A four-point ball bearing is filled through its inner race, which comes apart, and this ring is the half that goes on last, at 1,200 a year. With the ball plane as 0, the hub's flat face lies there and its 6.51 mm seat reaches 1.8 mm down and then tapers to 5.99 mm at 2.3 mm, a steel cup's 16 mm boss is screwed against the ring at 2.5 mm, and twenty 3 mm balls run on a 27.5 mm circle with contact at 35°, inside an outer ring of 28.6 mm bore and a cage of 26.6 mm bore. It takes an outward pull of 1,150 N and its share of 6.6 N m of tilting, and lies in the path of 17 N m from cup to hub; six M3 screws pass on an 11.6 mm circle at 0° and every 60°, and two 2 mm dowels on a 12.8 mm circle at 90° and 270°.

This ring closes the bearing and seats the cup, so its two faces matter as much as its track. An outward pull puts 1,150/(20 × sin 35°) = 100 N on each ball.

It is 100Cr6, turned from bar with grinding stock and drilled. The rim is hardened; track, bore and both faces are then ground, since any error in the upper face would change the bearing's preload.

The ring is 2.5 mm thick and 26.4 mm across, 0.1 mm a side inside the cage. Its half of the track has a 1.56 mm radius and a shoulder that reaches 67°. The 6.5 mm bore is a press fit on the hub, which holds the bearing together before the cup's screws go in. The dowel holes are 2.1 mm and the screw holes 3.2 mm, so the bore alone centres the ring.

The model, in CadQuery:

```python
"""Inner race ring. The other half of the inner race: pressed on the hub, it closes the bearing and seats the cup; z = 0 is the ball plane."""

from math import cos, radians, sin, sqrt
import cadquery as cq

LEAD = 0.3  # lead-in chamfer
DOWEL_CLEAR_D = 2.1
CUP_PCD = 11.6
CUP_SCREW_HOLE = 3.2
CUP_SCREW_ANGLES = range(0, 360, 60)
CUP_DOWEL_PCD = 12.8
CUP_DOWEL_ANGLES = (90, 270)
RACE_PCD = 27.5
BALL_D = 3
CONFORMITY, CONTACT_ANGLE = 0.52, 35
HUB_LAND_D = 26.4
INNER_RING_W, INNER_RING_BORE = 2.5, 6.5


def polar(d, angle):
    return d / 2 * cos(radians(angle)), d / 2 * sin(radians(angle))


def track_centre(side, flank):
    """Centre (radius, z from the ball plane) of one flank of a gothic-arch track; side -1 is the inner race, +1 the outer."""
    offset = (CONFORMITY - 0.5) * BALL_D
    return RACE_PCD / 2 - side * offset * cos(radians(CONTACT_ANGLE)), -flank * offset * sin(radians(CONTACT_ANGLE))


def track(side):
    """A gothic-arch track, which touches each ball at two points, as a solid to cut away."""
    radius = CONFORMITY * BALL_D
    r, z = track_centre(side, -1)
    half_width = sqrt(radius**2 - z**2)
    return (
        cq.Workplane("XZ")
        .moveTo(r - half_width, 0)
        .threePointArc((r, z - radius), (r + half_width, 0))
        .threePointArc((r, radius - z), (r - half_width, 0))
        .close()
        .revolve(360, (0, 0), (0, 1))
    )


bore_r, land_r = INNER_RING_BORE / 2, HUB_LAND_D / 2

ring = (
    cq.Workplane("XZ")
    .polyline([
        (bore_r + LEAD, 0),
        (land_r, 0),
        (land_r, -INNER_RING_W + LEAD),
        (land_r - LEAD, -INNER_RING_W),
        (bore_r, -INNER_RING_W),
        (bore_r, -LEAD),
    ])
    .close()
    .revolve(360, (0, 0), (0, 1))
    .cut(track(-1))
)

result = (
    ring.copyWorkplane(cq.Workplane("XY"))
    .pushPoints([polar(CUP_PCD, a) for a in CUP_SCREW_ANGLES])
    .hole(CUP_SCREW_HOLE)
    .pushPoints([polar(CUP_DOWEL_PCD, a) for a in CUP_DOWEL_ANGLES])
    .hole(DOWEL_CLEAR_D)
)
```
